A cover for the turning coupling and bearing bracket at the top of a vertical lift column; 30 a year.

- Datum: the column's axis and the underside of its steel top cap. x is to the right, y to the rear.
- The column is 80 mm square. The cap reaches x = 165 and y = -150, and carries the cover.
- The bracket fills x 40 to 125 and y -40 to 40, from 95 to 205 mm below the cap.
- The motor's 11 mm cable rises in front of it, at x = 85, y = -68.
- With the lift down, a nut holder comes up to 275 mm below the cap, behind and under the bracket. Its ball nut, 36 mm across at x = 85, y = 0, stands 10 mm higher.
- The motor warms the space, so air must pass.
- The cover rides with the lift at up to 1 m/s.
- The gantry carries lift and cover forward at up to 2 m/s, with the lift at least 200 mm up. At the end of this travel a cross beam's face stands at y = -100, and its top 235 mm below the cap or lower. In an emergency stop the shock absorbers give 25 mm more.

The front and the right side need closing, and on the left only the strip in front of the column. One 2 mm DC01 sheet with two bends does this. It hangs from the cap by a weld, so no screws can shake loose as the lift moves.

The front is 110 mm wide and lies at y = -97, which leaves room for the cable between sheet and bracket. The right side runs back 137 mm, to the bracket's rear edge, and clears the bracket by 3 mm. The left side is only 54 mm deep and stops 3 mm before the column.

The height is 230 mm. That covers the bracket with 25 mm to spare, and stays 45 mm above the nut holder at its highest and 35 mm above the nut itself. Bottom and rear are open, so warm air can escape.

The cross beam sets this height. In normal travel the front stops 3 mm short of the beam's face, but with the shock absorbers pressed in it goes 22 mm past it. At 230 mm the cover then passes 5 mm over the beam; at 270 mm, its lowest 35 mm would run into it.

The part in build123d (millimetres):

```python
"""Head hood. It covers the lift's coupling and motor bracket, and is open below and behind for air."""

from build123d import *

HEAD_HOOD = ((20, 130), (-97, -43, 40), 230, 2)


def beside(path, distance):
    """The path's corners, moved sideways to its left."""
    ways = [(Vector(b) - Vector(a)).normalized() for a, b in zip(path, path[1:])]
    normals = [Vector(-w.Y, w.X) for w in ways]
    pairs = zip(normals[:1] + normals, normals + normals[-1:])
    return [tuple(Vector(p) + (a + b) * (distance / (1 + a.dot(b))))[:2] for p, (a, b) in zip(path, pairs)]


def folded(path, thickness, plane, span, radii=()):
    """Sheet that lies left of a path on a plane, from one end of span to the other. Bends have an inner radius of one thickness, or are rolled to radii."""
    other = beside(path, thickness)
    with BuildSketch(plane.offset(span[0]), mode=Mode.PRIVATE) as section:
        Polygon(*path, *other[::-1], align=None)
        for k in range(1, len(path) - 1):
            turns_left = (Vector(path[k]) - Vector(path[k - 1])).cross(Vector(path[k + 1]) - Vector(path[k])).Z > 0
            for corner, outer in ((path[k], turns_left), (other[k], not turns_left)):
                fillet(section.vertices().sort_by_distance(corner)[0], (radii[k - 1] if radii else thickness) + thickness * outer)
    extrude(section.sketch, amount=span[1] - span[0], dir=plane.z_dir)


(left, right), (front, short, long), height, sheet = HEAD_HOOD
with BuildPart() as piece:
    folded([(left, short), (left, front), (right, front), (right, long)], sheet, Plane.XY, (-height, 0))

result = piece.part
```
